- Fixed to the rear of a drone's battery pack: fingers draw the pack out by it, and a strap presses on it to hold the pack in.
- Datum: the pack's underside and rearmost line.
- The pack is 74.4 mm wide and 60 high. Its rear is a blunt nose, rearmost 30 mm up, with 11.4 mm radii and flats sloping 30° from vertical.
- Its two leads come out 48.6 mm up; nothing may cover them.
- The strap is 20 mm wide, centred 25 mm up, and anchored at posts 12.5 mm behind the pack, 41.5 mm either side of the middle. It must push the pack forward with 70 N.
- A hand pulls with 60 N.
- The pack's sleeve must not be pierced or heated.
- 100 a year.

The strap can only push forward if it bears on something behind its own anchors. So the bail reaches 25 mm behind the pack, about 13 mm past the posts. That also leaves 20 mm of depth and 54 mm of width for fingers.

The bail is 3 mm thick and 22 mm high, slightly wider than the strap. With 70 N at mid-span and no help from its ends, it sees 70 x 57/4/33 = 30 MPa, below PA12's strength. Outer corners of 8 mm and rounded edges spare webbing and fingers.

Its base is a 2 mm shell that copies the pack's nose from 7 to 43 mm up, below the leads. Double-sided tape holds it over some 2,400 mm², so a 60 N pull averages only 0.025 MPa and the sleeve stays whole.

The shell's curved inside and the open bail would need a mould with moving parts. At 100 a year I print it in nylon powder.

CAD program (build123d, mm):

```python
"""Battery handle. z = 0 is the pack's underside; y points to the rear, from a zero 70.5 mm ahead of the pack's rearmost line."""

import math
from build123d import *

ARM_Z = 330
SHEET = 2
CLAMP_H = 26
LOWER_TOP = ARM_Z - CLAMP_H / 2
LOWER_Z = LOWER_TOP - SHEET
BAY_H = 65
BAY_FRONT = -80
FLOOR_TOP = LOWER_Z - BAY_H
UPRIGHT_SLOT_Z = 27
CELL_D = 21.2
CELL_PITCH = 21.5
CELL_ROWS = 3
CELL_COLUMNS = 6
WRAP = 0.8
GUARD_T = 4
STOP = (14, 10, 50)
STOP_SQUEEZE = 2.5
LEDGE_T = 2
HANDLE_W, HANDLE_H, HANDLE_Y, HANDLE_WALL, HANDLE_CORNER = 60, 22, 100, 3, 8  # a bail on each pack: fingers draw the pack out by it, and the strap bears on it
HANDLE_BASE, HANDLE_BASE_Z = 2, (7, 43)  # the shell that is taped to the pack, and its edges over the pack's underside
STRAP_Z = FLOOR_TOP + UPRIGHT_SLOT_Z  # height of the strap's middle in the aircraft
PACK_L = (CELL_COLUMNS - 0.5) * CELL_PITCH + CELL_D + 2 * WRAP
CELL_RISE = CELL_PITCH * math.sin(math.radians(60))
PACK_FRONT = BAY_FRONT + SHEET + STOP[1] - STOP_SQUEEZE
PACK_Y, PACK_Z = PACK_FRONT + GUARD_T + PACK_L / 2, FLOOR_TOP + LEDGE_T
CELL_R = CELL_D / 2 + WRAP
CELLS = [((k - (CELL_COLUMNS - 0.5) / 2 + row % 2 / 2) * CELL_PITCH, CELL_R + row * CELL_RISE) for row in range(CELL_ROWS) for k in range(CELL_COLUMNS)]
PACK_CORNERS = [CELLS[k] for k in (0, CELL_COLUMNS - 1, 2 * CELL_COLUMNS - 1, -1, -CELL_COLUMNS)]


def pack_section(more=0):
    """The pack from the side: holder and sleeve span the cells with flat faces."""
    with BuildSketch(Plane.YZ) as section:
        Polygon(*PACK_CORNERS, align=None)
        offset(amount=CELL_R + more)
    return section.sketch


root, end = PACK_CORNERS[1][0], HANDLE_Y - PACK_Y
with BuildPart() as handle:
    extrude(pack_section(HANDLE_BASE), amount=HANDLE_W / 2, both=True)
    with Locations((0, root, HANDLE_BASE_Z[0])):
        Box(HANDLE_W, end - root, HANDLE_BASE_Z[1] - HANDLE_BASE_Z[0], align=(Align.CENTER, Align.MIN, Align.MIN), mode=Mode.INTERSECT)
    with BuildSketch(Plane.XY.offset(STRAP_Z - PACK_Z)):
        with Locations((0, root)):
            RectangleRounded(HANDLE_W, 2 * (end - root), HANDLE_CORNER)
            RectangleRounded(HANDLE_W - 2 * HANDLE_WALL, 2 * (end - root - HANDLE_WALL), HANDLE_CORNER - HANDLE_WALL, mode=Mode.SUBTRACT)
    bail = extrude(amount=HANDLE_H / 2, both=True, mode=Mode.PRIVATE)
    add(bail.fillet(HANDLE_WALL / 3, bail.edges().filter_by(Plane.XY)))
    extrude(pack_section(), amount=HANDLE_W / 2, both=True, mode=Mode.SUBTRACT)

result = handle.part
```
